Design the stiffener that goes under each side rail of a 350 kg scissor lift table's base; 4,000 are needed a year. Taking the rail's rear end and underside as datum, the rail is a 50 x 38 x 5 mm channel with its web upright, flat underneath from 177 to 205 mm off the table's middle plane, and a 60 x 60 mm cross beam lies against its underside from 170 to 230 mm, with its end 195 mm off the middle; another cross beam begins at 815 mm. At lift-off the arm pivot and front wheel push this side of the base up with 4.6 kN at 855 mm, which bends it by 4.6 x 625 = 2,900 Nm just ahead of the first beam and stretches the lower edge, and half as much load again must bend nothing.

The rail can't carry this bending alone. Its section modulus is about 8,100 mm³, so 2,900 Nm would give about 355 MPa, the yield of S355, at the rated load.

The skirt is a 10 mm S355 plate, laser-cut and set on edge under the rail. At the rear it is 60 mm deep, which raises the modulus at the lower edge to about 22,000 mm³ and brings the stress down to about 130 MPa.

Its rear 60 mm covers the whole end of the cross beam, so the beam's load passes straight into the deepest part. From there the depth falls to 38 mm at 777 mm, because the bending fades towards the pivots. The last 38 mm run up at 45 degrees and end at the front beam, so the stiffening doesn't stop in a step.

The plate stands 195 to 205 mm off the middle: its inner face meets the beam's end and its outer face stops where the rail's rounded corner begins.

The part in build123d (millimetres):

```python
"""Skirt."""

from build123d import *

BAR = 10
FLOOR_L = 170
BEAM = 60
SKIRT_END = 815
SKIRT_NOSE = 38


def outline(*points, radius=0):
    with BuildSketch() as sketch:
        Polygon(*points, align=None)
        if radius:
            fillet(sketch.vertices(), radius)
    return sketch.sketch


shape = outline((FLOOR_L, 0), (FLOOR_L, -BEAM), (FLOOR_L + BEAM, -BEAM),
                         (SKIRT_END - SKIRT_NOSE, -SKIRT_NOSE), (SKIRT_END, 0))
thickness = BAR
holes = ()

with BuildPart() as piece:
    with BuildSketch():
        add(shape)
        for x, y, d in holes:
            with Locations((x, y)):
                Circle(d / 2, mode=Mode.SUBTRACT)
    extrude(amount=thickness / 2, both=True)

result = piece.part
```
